Under a treatment bed, a vibrating plate stands on two rows of three rubber buffers, and each row needs a support on the side of a steel cross tube. The buffers are 25 mm across, with M6 studs 10 mm long. Their axes lie 20 mm out from the tube's upright face, one at the tube's middle and one 105 mm to each side. Their undersides stand 19 mm below the tube's top; the tube is 60 mm high. Each buffer presses down with up to 344 N, and the plate shakes sideways at 50 Hz. The yearly number is 160.

Strength hardly matters here. Three buffers at 344 N, 20 mm from the tube, bend the root with 20.6 N m; over 240 x 8 mm that is only 8 MPa. The thread decides the thickness. At 8 mm an M6 stud engages over 1.3 times its diameter, and its end shows underneath.

The shelf is a plain rectangle, 40 x 240 mm, laser cut from S235 and welded along the tube. Its width leaves 7.5 mm on each side of a buffer, and its length 2.5 mm beyond the outer ones, so the rubber stands fully on steel. The three holes lie on the middle line and are tapped after welding, so that heat and spatter cannot spoil the threads.

The part in CadQuery (millimetres):

```python
"""Buffer shelf. On the side of a cross tube; three of the vibrator's buffers stand on it.

y runs along the tube from its middle. x = 0 is the buffers' line, 20 mm out from the tube's upright face,
and z = 0 is the shelf's top, 19 mm below the tube's top."""

import cadquery as cq

SHAKER_MOUNT_Y = (-105, 0, 105)
BUFFER_SHELF = (40, 240, 8)

result = (
    cq.Workplane("XY")
    .box(*BUFFER_SHELF, centered=(True, True, False))
    .translate((0, 0, -BUFFER_SHELF[2]))
    .faces(">Z")
    .workplane(origin=(0, 0, 0))
    .pushPoints([(0, y) for y in SHAKER_MOUNT_Y])
    .hole(6)
)
```
